Where a roller chain runs onto its drive sprocket it can draw in a finger. Guard that place on each side of a pallet drive.

Datum: the shaft's axis (x = 0 counted rearward, z = 0) and the side wall's face (y = 0, counted inward).
- Chain and sprocket turn about y = 23 and sweep a radius of 66. The chain is 22.7 wide and 16.1 high.
- Both runs leave rearward at z = ±57.9.
- The hub, 80 in diameter, reaches inward to y = 52.5.
- A crossbar closes the front at x = -72. On it stands a bearing pad whose near face is at y = 60.
- The wall has M6 threads at x = 53, z = ±87.
- Pallets come as near as x = 128.
- Shaft, sprocket and chain are fitted first.
- One part for both sides. 240 a year.

Wall and crossbar already close two sides, so a box with two sides open does the rest. It is folded from 2 mm steel sheet and powder-coated. Its face stands at y = 47, and it is 150 mm high, which leaves 7 mm between the chain and the sheet above and below.

Two openings in the rear leg let the chain through, and a slot in the face lets the hub through. All keep 3 mm of air, except that the guard leaves 12 mm open between chain and wall. The slot runs out to the front edge, so the guard slides over the mounted hub. Ahead of the hub the guard is therefore open, and only the bearing pad, 13 mm away, shields it. By itself the guard would let a finger reach the chain through both gaps. The gap at the wall, 12 by 22 mm, lies at most 73 mm from where the chain runs onto the sprocket, and ISO 13857 asks for 100; for the 13 mm at the pad it asks for 120, and the chain moves 13 mm behind the slot.

Two additions close them, and the drive must not run without them. The side wall's designer is asked to weld a block into the place of each chain opening, 8 mm thick, 18 high and 10 long, with its middle at x = 72, z = ±57.9. It leaves under 4 mm beside the chain, and 2 mm to the sheet above and below, so the guard still slides over it.

The pallet drive's designer is asked for two equal plates of 2 mm steel, which close the slot to 3 mm from the hub. Each is 102 by 67 mm, from x = -66 to 36 and from z = ±0.5 to ±67.5, less a circle of 43 mm radius about the shaft. Once the guard is on they slide in from above and below, between pad and face. Two tapping screws 4.2 x 9.5 hold each plate, in holes that the guard has at x = 0 and 28, z = ±57. There they lie rearward of the pad, within a screwdriver's reach, and their tips stay 5 mm from the chain. Guard and plates end 6 mm short of the crossbar; for that gap the standard asks for 10 mm, and the chain moves 13 mm behind the face.

Feet of 24 mm turn outward at top and bottom, with one screw in each. The shape is symmetrical about the shaft's height, so turned over it fits the other side.

CAD program (CadQuery, mm):

```python
"""Sprocket guard, drawn where it stands in the machine.

The shaft's axis is at x = -122, z = 637.5 and the side wall's face at y = 915.
Here x runs forward and y toward the wall, both opposite to the brief's.
"""

import math
import cadquery as cq

T = 2  # sheet of all covers, bent at an inside radius of T
B = 2 * T  # outside radius of a bend
CORNER_GAP = 0.3  # between two legs at a box corner
BED_X = (-4736, -20)
WALL_Y = (915, 1100)
BAR_X = (-50, BED_X[1])
PITCH = 19.05
SPROCKET_N = 19
CHAIN_Y = 892
SPROCKET_R = PITCH / 2 / math.sin(math.pi / SPROCKET_N)
WORM_H = 72
SHAFT_X = BAR_X[0] - WORM_H
SHAFT_Z = 637.5
RUN_Z = (SHAFT_Z + SPROCKET_R, SHAFT_Z - SPROCKET_R)
NIP_X, NIP_Y, NIP_H, NIP_FOOT = (SHAFT_X - 73, BAR_X[0] - 6), 868, 150, 24  # the guard of a drive sprocket: its span, inner face, height and foot
HUB_D, CHAIN_SECTION, NIP_GAP = 80, (22.7, 16.1), 3  # a drive sprocket's hub, the chain's width over its pins and its height, and the guard's gap round them
CLEAR = {3: 3.2, 4: 4.5, 5: 5.5, 6: 6.6, 8: 9, 10: 11, 12: 13.5}  # ISO 273


def about(middle, size):
    return (middle - size / 2, middle + size / 2)


SPROCKET_GUARD_SCREWS = [(NIP_X[0] + 20, z) for z in about(SHAFT_Z, NIP_H + NIP_FOOT)]
PLATE_SCREWS = [(SHAFT_X - x, z) for x in (0, 28) for z in about(SHAFT_Z, 114)]  # of the two plates that close the hub's slot


def block(xs, ys, zs):
    return cq.Workplane("XY", origin=(xs[0], ys[0], zs[0])).box(
        xs[1] - xs[0], ys[1] - ys[0], zs[1] - zs[0], centered=False
    )


def bends(body, ys, radius):
    """Round the corners of the hat section that lie at the given y, but not the ends of its feet."""
    return (
        body.edges("|X")
        .filter(lambda e: abs(e.Center().z - SHAFT_Z) < NIP_H / 2 + 1 and round(e.Center().y) in ys)
        .fillet(radius)
    )


(x0, x1), (low, high), wall, (wide, tall) = NIP_X, about(SHAFT_Z, NIP_H), WALL_Y[0], CHAIN_SECTION

# boxes in a drive sprocket against the wall and the front bar
guard = (
    cq.Workplane("YZ", origin=(x0 + B + 1, 0, 0))
    .polyline([
        (wall - T, low + T - NIP_FOOT),
        (wall - T, low),
        (NIP_Y, low),
        (NIP_Y, high),
        (wall - T, high),
        (wall - T, high - T + NIP_FOOT),
        (wall, high - T + NIP_FOOT),
        (wall, high - T),
        (NIP_Y + T, high - T),
        (NIP_Y + T, low + T),
        (wall, low + T),
        (wall, low + T - NIP_FOOT),
    ])
    .close()
    .extrude(x1 - x0 - B - 1)
)
guard = bends(guard, (NIP_Y, wall), B)
guard = bends(guard, (NIP_Y + T, wall - T), T)
guard = guard.union(block((x0 + B, x1), (NIP_Y, NIP_Y + T), (low + B, high - B)))

# the end's bend, and its leg, which runs on past the bend to meet its neighbours in the box corners
bend_z = (low + B + 1, high - B - 1)
end_bend = (
    cq.Workplane("XY", origin=(x0 + B, NIP_Y + B, bend_z[0]))
    .circle(B)
    .circle(B - T)
    .extrude(bend_z[1] - bend_z[0])
    .intersect(block((x0, x0 + B), (NIP_Y, NIP_Y + B), bend_z))
)
end_leg = block((x0, x0 + T), (NIP_Y + B, wall - 1), (low + T + CORNER_GAP, high - T - CORNER_GAP))
guard = guard.union(end_bend).union(end_leg)

hub_slot = (
    cq.Workplane("XZ", origin=((SHAFT_X + x1) / 2, NIP_Y, SHAFT_Z))
    .slot2D(x1 - SHAFT_X + HUB_D + 2 * NIP_GAP, HUB_D + 2 * NIP_GAP)
    .extrude(-T)
)

# the chain passes
run_y = (CHAIN_Y - wide / 2 - NIP_GAP, wall + B)
chain_slots = (
    cq.Workplane("YZ", origin=(x0, 0, 0))
    .pushPoints([(sum(run_y) / 2, z) for z in RUN_Z])
    .rect(run_y[1] - run_y[0], tall + 2 * NIP_GAP)
    .extrude(T)
    .edges("|X")
    .fillet(T)
)

screw_holes = (
    cq.Workplane("XZ", origin=(0, wall, 0))
    .pushPoints(SPROCKET_GUARD_SCREWS)
    .circle(CLEAR[6] / 2)
    .extrude(T)
)

# for tapping screws 4.2
plate_holes = (
    cq.Workplane("XZ", origin=(0, NIP_Y, 0))
    .pushPoints(PLATE_SCREWS)
    .circle(3.3 / 2)
    .extrude(-T)
)

result = guard.cut(hub_slot).cut(chain_slots).cut(screw_holes).cut(plate_holes)
```
